- Carries the spinning bell and propeller of a drone's direct-drive motor. The magnets sit on the bell, which bolts directly to the propeller's hub.
- Datum: lower face of the lower bearing, z = 0. Two 12 × 24 × 6 mm bearings lie at z = 0–6 and 18–24, with a spacer between their inner rings.
- The motor's fixed tower ends at z = 26, with a 21 mm opening above the bearings.
- The bell's floor rests at z = 34. Bell and hub share a 10 mm pilot bore; the hub begins at z = 38.
- Four M3 screws from above, on a 22 mm circle at ±35° to the hub's length, end at z = 28.
- From below, a 15 mm washer and an M5 screw retain the lower bearing.
- Thrust 126 N upward, at 4,500 rpm.
- Outdoors, in spray.
- 1,800 a year.

The bell drives the hub directly, so the shaft carries no drive torque. It has to hold the rotor true and take 126 N of thrust. I turn shaft and flange as one piece from 303 stainless bar, which cuts freely and needs no coating in the wet.

The journal is 12.01 mm, a light press in the bearings. It stops 0.2 mm inside the lower ring's face, so the M5 screw clamps the ring and not the shaft's end. Above the bearings a 15 mm collar seats the upper ring and passes through the tower's opening.

The flange is 30 mm across and 6 mm thick, from z = 28 to 34, so it clears the tower by 2 mm and the M3 screws get full thread. A spigot of 9.96 mm rises 9 mm: 4 mm centres the bell and 5 mm the hub.

CAD program (build123d, mm):

```python
"""Motor shaft. The brief's datum, the lower face of the lower bearing, lies at z = 42 here."""

from collections import namedtuple
from math import cos, radians, sin
from build123d import *

Z = Vector(0, 0, 1)
PITCH = {3: 0.5, 4: 0.7, 5: 0.8, 6: 1.0, 8: 1.25}  # ISO coarse threads
Bore = namedtuple("Bore", "at along d depth tapped sink", defaults=(0, 0))  # tapped: length of thread


def corners(x, y):
    return [(x, y), (-x, y), (-x, -y), (x, -y)]


def polar(r, angle):
    return r * cos(radians(angle)), r * sin(radians(angle))


SHAFT_D = 12
BEARING_W = 6
BEARING_Z = (42, 60)
JOURNAL_D = SHAFT_D + 0.01
FLANGE_Z = 70
FLANGE_TOP = 76
FLANGE_D = 30
SPIGOT_D = 10
HUB_SCREWS = corners(*polar(11, 35))
SHAFT_END = BEARING_Z[0] + 0.2
SHAFT_PROFILE = [(0, SHAFT_END), (SHAFT_D / 2 - 0.4, SHAFT_END), (JOURNAL_D / 2, SHAFT_END + 0.8), (JOURNAL_D / 2, BEARING_Z[1] + BEARING_W),
                 (7.5, BEARING_Z[1] + BEARING_W), (7.5, FLANGE_Z), (FLANGE_D / 2, FLANGE_Z), (FLANGE_D / 2, FLANGE_TOP),
                 (SPIGOT_D / 2 - 0.02, FLANGE_TOP), (SPIGOT_D / 2 - 0.02, 84.5), (SPIGOT_D / 2 - 0.5, 85), (0, 85)]
SHAFT_HOLES = [Bore((0, 0, SHAFT_END), Z, 5, 14, 11), *[Bore((x, y, FLANGE_TOP), -Z, 3, 6, 6) for x, y in HUB_SCREWS]]


def half_section(profile):
    """The (radius, z) outline of a round piece."""
    with BuildSketch(Plane.XZ) as sketch:
        with BuildLine():
            Polyline(*profile, close=True)
        make_face()
    return sketch.sketch


def drill(holes):
    """Plain, tapped and countersunk holes."""
    cuts = []
    for hole in holes:
        r, core = hole.d / 2, (hole.d - PITCH.get(hole.d, 0)) / 2
        mouth = [(hole.sink / 2 + 0.5, -0.5), (r, hole.sink / 2 - r)] if hole.sink else [(r, -0.5)]
        floor = [(r, hole.tapped), (core, hole.tapped), (core, hole.depth)] if 0 < hole.tapped < hole.depth else [(r, hole.depth)]
        cut = revolve(half_section([(0, -0.5), *mouth, *floor, (0, hole.depth)]), Axis.Z, mode=Mode.PRIVATE)
        cuts.append(Plane(origin=hole.at, z_dir=hole.along) * cut)
    if cuts:
        add(cuts, mode=Mode.SUBTRACT)


profile = SHAFT_PROFILE
holes = SHAFT_HOLES

with BuildPart() as piece:
    revolve(half_section(profile), Axis.Z)
    drill(holes)

result = piece.part
```
